- Holds an encoder's magnet ring on the rear end of a motor shaft, 3,230 rpm.
- Datum: the shaft's end face; distances run rearward unless stated.
- Shaft: 10 mm bore, free for 6 forward; M2 threads on 13.2 at 90, 200 and 340°.
- Magnet ring: 20 bore, 34 outside, 1.2 thick, bonded; its front face belongs at 2.5. Sensor chips wait at 4.1.
- Inside it a second encoder part turns separately: a 6.6 hub along the axis and an 18.5 disc from 1.7 rearward.
- A fixed plate lies 0.48 forward of the datum, outside 23 diameter.
- Fixed posts come in to 19 radius.
- Dry, indoors. 1,000 needed yearly.

Everything round this disc is close, so its clearances set its shape. It is turned from 6061-T6: spigot side first, then the ring's recess in soft jaws, with the screw holes drilled in a jig.

A 9.97 spigot, 3 mm long, centres it in the shaft. The ring lies against a shoulder 2.5 mm from the shaft's end, inside a lip of 34.04 bore and 0.9 height that centres it for bonding. The lip's outside is 36 mm, 1 mm clear of the posts.

In the middle the disc thins to a 1.3 mm web, which leaves 0.4 mm to the other encoder's disc. Raised heads would hit that disc, so the three holes are countersunk into the web. The 7.4 mm bore clears the hub by 0.4 mm all round. The uneven screw angles let the seat go on one way only, so the encoder keeps its zero after service.

CAD program (build123d, mm):

```python
"""Motor ring seat. Origin: the face that takes the magnet ring, 2.5 behind the shaft's end face; Z points forward, into the shaft.

Names that end in _Z are heights above a plane 15 behind the shaft's end face.
"""

import math
from build123d import *

PILOT_PLAY = 0.03  # H7/g6, which always leaves play
GLUE_PLAY = 0.04
EDGE = 0.2
LEAD = 0.3
CLEAR = {2: 2.4, 2.5: 2.9, 3: 3.4}
SUNK_HEAD = (4.48, 1.1, 1.3)  # ISO 10642 M2: diameter, depth of the socket, key
INNER_SEAL = (6, 10, 2)
SHAFT_LOW_Z = 15
CARRIER_Z = 17
MOTOR_RING = (20, 34)
MAGNET_RING_T = 1.2
READ_GAP = 0.4
SENSOR_T = 0.9
SEAT_LIP_T = 0.9
MOTOR_WEB_T = 1.3
MOTOR_SEAT_D, MOTOR_SEAT_BORE, MOTOR_SEAT_SPIGOT_L = 36, 7.4, 3
SEAT_PCD = 13.2
SEAT_ANGLES = [90, 200, 340]
ENCODER_POST_L = 7
ENCODER_TOP_Z = CARRIER_Z - ENCODER_POST_L
MAGNET_RING_Z = ENCODER_TOP_Z + SENSOR_T + READ_GAP
SEAT_Z = MAGNET_RING_Z + MAGNET_RING_T
MOTOR_WEB_Z = SHAFT_LOW_Z - MOTOR_WEB_T
MOTOR_SEAT_OUTSIDE = [
    (MOTOR_SEAT_D, SEAT_Z - SEAT_LIP_T, EDGE), (MOTOR_SEAT_D, SHAFT_LOW_Z, EDGE),
    (INNER_SEAL[1] - PILOT_PLAY, SHAFT_LOW_Z), (INNER_SEAL[1] - PILOT_PLAY, SHAFT_LOW_Z + MOTOR_SEAT_SPIGOT_L, LEAD)]
MOTOR_SEAT_INSIDE = [
    (MOTOR_RING[1] + GLUE_PLAY, SEAT_Z - SEAT_LIP_T, EDGE), (MOTOR_RING[1] + GLUE_PLAY, SEAT_Z),
    (MOTOR_RING[0], SEAT_Z), (MOTOR_RING[0], MOTOR_WEB_Z),
    (MOTOR_SEAT_BORE, MOTOR_WEB_Z, LEAD), (MOTOR_SEAT_BORE, SHAFT_LOW_Z + MOTOR_SEAT_SPIGOT_L)]


def polar(radius, angle):
    return radius * math.cos(math.radians(angle)), radius * math.sin(math.radians(angle))


def bolt_circle(pcd, angles):
    return [polar(pcd / 2, angle) for angle in angles]


def holes_at(points, z, up=False):
    """Places for holes that start at height z and go down, or up."""
    return Locations([Location((x, y, z), (180 * up, 0, 0)) for x, y in points])


def chamfered(outside, bore):
    """The closed half section as (radius, height) corners, with its chamfers cut."""
    corners = [(Vector(c[0] / 2, c[1]), c[2] if len(c) > 2 else 0) for c in [*outside, *bore[::-1]]]
    points = []
    for k, (corner, size) in enumerate(corners):
        neighbours = corners[k - 1][0], corners[(k + 1) % len(corners)][0]
        points += [corner + (other - corner).normalized() * size for other in neighbours] if size else [corner]
    return [(p.X, p.Y) for p in points]


def half_section(outside, bore, datum=0):
    """The sketch of a turned piece whose origin lies at the height datum."""
    with BuildSketch(Plane.XZ) as sketch:
        with BuildLine():
            Polyline([(r, z - datum) for r, z in chamfered(outside, bore)], close=True)
        make_face()
    return sketch.sketch


with BuildPart() as seat:
    revolve(half_section(MOTOR_SEAT_OUTSIDE, MOTOR_SEAT_INSIDE, SEAT_Z), Axis.Z)
    with holes_at(bolt_circle(SEAT_PCD, SEAT_ANGLES), MOTOR_WEB_Z - SEAT_Z, up=True):
        CounterSinkHole(CLEAR[2] / 2, SUNK_HEAD[0] / 2, MOTOR_WEB_T, counter_sink_angle=90)

result = seat.part
```
